We need 20,000 a year of the pin that joins a tool balancer's case to its overhead hook, carries 440 N in tension and lets the case turn through 360°. Heights are taken from the lower face of the case's hook boss: the boss has an 8.2 mm bore and is 16.5 mm long, and an M8 washer to ISO 7089 (8.4 × 16 × 1.6 mm) lies under it in a pocket 17 mm wide, with the rope drum turning 7 mm below the face. Above the boss the hook's socket starts at 16.7 mm, with an 8.2 mm bore 10.5 mm deep and a 3 mm cross rivet at 21.7 mm; the pin goes in from below before the hook is fitted, and works indoors in oil mist.

A plain headed pin can be cold headed from C10C wire with almost no waste. The head, 13 mm across and 2.5 mm thick, takes 332/50 = 6.6 mm of 8 mm wire, less than one diameter, so it upsets easily. It bears on the washer and, with the washer, takes 4.1 mm of the 7 mm above the drum.

The 8 mm shank has 0.2 mm of play in the boss. Over 16.5 mm of guidance that lets it tip by only about 0.7°, and it still turns freely. The shank is 28.3 mm long, which puts 10 mm into the hook's socket and leaves 0.5 mm before the end of the bore.

The cross hole is drilled 3.2 mm, 5 mm from the end. It is the weakest section, with 440/25 = 18 MPa, so mild steel is ample without hardening. Zinc plating protects it from rust.

CAD program (build123d, mm):

```python
"""Swivel shaft. Z runs up from the head's bearing face, so the boss's lower face is at z = 1.6.
BOSS_TOP and SWIVEL_SEAT, the boss's two faces, are heights above the axis of the balancer's spindle."""

from build123d import *

BOSS_TOP = 71.5
SWIVEL_SEAT = 55
SOCKET_GAP = 0.2
CROSS_Y = 5
SHAFT_D, SHAFT_HEAD, SHAFT_IN, WASHER = 8, (13, 2.5), 10, (8.4, 16, 1.6)
RIVET_HOLE = 3.2
SHAFT_L = BOSS_TOP + SOCKET_GAP + SHAFT_IN - SWIVEL_SEAT + WASHER[2]


def rounded(corners):
    """A face from corners (x, y) or (x, y, radius)."""
    with BuildSketch(mode=Mode.PRIVATE) as face:
        with BuildLine():
            FilletPolyline([c[:2] for c in corners], radius=[(*c, 0)[2] for c in corners], close=True)
        make_face()
    return face.sketch


def turned(corners):
    """A solid about Z from corners (r, z) or (r, z, radius)."""
    with BuildPart(mode=Mode.PRIVATE) as solid:
        with BuildSketch(Plane.XZ):
            add(rounded(corners))
        revolve(axis=Axis.Z)
    return solid.part


r, (head, height) = SHAFT_D / 2, SHAFT_HEAD
with BuildPart() as shaft:
    add(turned([(0, -height), (head / 2, -height, 0.8), (head / 2, 0, 0.3), (r, 0, 0.2), (r, SHAFT_L - 0.5), (r - 0.5, SHAFT_L), (0, SHAFT_L)]))
    with Locations(Plane.XZ * Pos(0, SHAFT_L - SHAFT_IN + CROSS_Y)):
        Hole(RIVET_HOLE / 2)

result = shaft.part
```
